A serving robot's food tray lifts off for washing. Design the support that stays on the robot beneath it. Origin: midway between the tray's rear corners, x forward.

- Tray: formed plastic, 307 mm long and 394 mm wide with 25 mm corners. Its rear edge is hollowed by 19 mm over 200 mm.
- Its dish hangs 20 mm below the rim, centred at x = 164. Just under the rim it is 236 mm long and 300 mm wide, and the 3 mm radius that joins it to the rim widens this to 240 × 304 mm.
- Four rubber mounts with M6 threads stand at x = 42 and 210, 178.5 mm to each side.
- Load: 5 kg in the dish, and a guest leaning with 150 N at x = 292, either in the middle or 180 mm to the side.
- The tray must lie flat, stay put while driving, and lift out without tools.
- Hands touch the edges. 100 a year.

The tray needs support under its rim and something to locate it. A flat frame does both: the dish drops into a window of 241 × 305 mm and can shift by about 1 mm each way before its radius meets the edge, while the rim rests all round.

The frame is laser-cut from 5 mm 5052-H32, which needs no paint. Its outline stays 3 mm inside the tray's, so from above the metal is hidden. The edges are broken by 0.3 mm for hands.

The corner load is the hard one. It hangs 82 mm ahead of the front mount, where the side is 41.5 mm wide less a 13.6 mm countersink: 150 × 82 / 116 mm³ = 106 MPa, against a yield of about 190. In the middle of the front edge, a strip 19.5 mm wide, the stress lies between 80 and 160 MPa, depending on how firmly the corners hold it. That needs a test.

Countersunk M6 screws hold the plate to the mounts, so the tray lies flat over them.

The model, in CadQuery:

```python
"""Tray plate. The brief's origin lies at x = 28 here, and the plate's underside at z = 0."""

import cadquery as cq

LEFT, RIGHT = 1, -1
SIDES = (LEFT, RIGHT)
CLEAR = {3: 3.4, 4: 4.5, 5: 5.5, 6: 6.6, 8: 9}  # clearance holes, ISO 273
EDGE_BREAK = 0.3  # on the cut edges of plates that a hand meets


def pairs(*points):
    """Each point on the left, then on the right."""
    return [(x, side * y) for x, y in points for side in SIDES]


TUBE = 25
BEAM_Y = 191
ARM_TUBE_Y = BEAM_Y - TUBE / 2
MOUNTS_X = (70, 238)
TRAY_BACK = 28
TRAY_FRONT = 335
TRAY_Y = 197
TRAY_R = 25
TRAY_BAY = (47, 100)  # the hollow in the back edge: x of its deepest point, half width
DISH_X = 192
DISH_L = 232
DISH_W = 296
DISH_R = 36
TRAY_PLATE_T, TRAY_PLATE_INSET, DISH_ROOM = 5, 3, 4.5
MOUNT_SINK = 13.6
MOUNTS = pairs(*((x, ARM_TUBE_Y) for x in MOUNTS_X))


def rounded_plate(x, length, width, radius):
    return (
        cq.Workplane("XY")
        .center(x, 0)
        .rect(length, width)
        .extrude(TRAY_PLATE_T)
        .edges("|Z")
        .fillet(radius)
    )


def tray_bay(inset=0):
    depth, half_width = TRAY_BAY[0] - TRAY_BACK, TRAY_BAY[1]
    radius = (half_width**2 + depth**2) / (2 * depth)
    x, r = TRAY_BAY[0] - radius, radius + inset
    return (
        cq.Workplane("XY")
        .moveTo(x, -r)
        .threePointArc((x + r, 0), (x, r))
        .close()
        .extrude(TRAY_PLATE_T)
    )


tray = rounded_plate(
    (TRAY_BACK + TRAY_FRONT) / 2,
    TRAY_FRONT - TRAY_BACK - 2 * TRAY_PLATE_INSET,
    2 * (TRAY_Y - TRAY_PLATE_INSET),
    TRAY_R - TRAY_PLATE_INSET,
)
dish = rounded_plate(DISH_X, DISH_L + 2 * DISH_ROOM, DISH_W + 2 * DISH_ROOM, DISH_R + DISH_ROOM)

result = (
    tray.cut(tray_bay(TRAY_PLATE_INSET))
    .cut(dish)
    .faces("|Z")
    .edges()
    .chamfer(EDGE_BREAK)
    .faces(">Z")
    .workplane(origin=(0, 0, 0))
    .pushPoints(MOUNTS)
    .cskHole(CLEAR[6], MOUNT_SINK, 90)
)
```
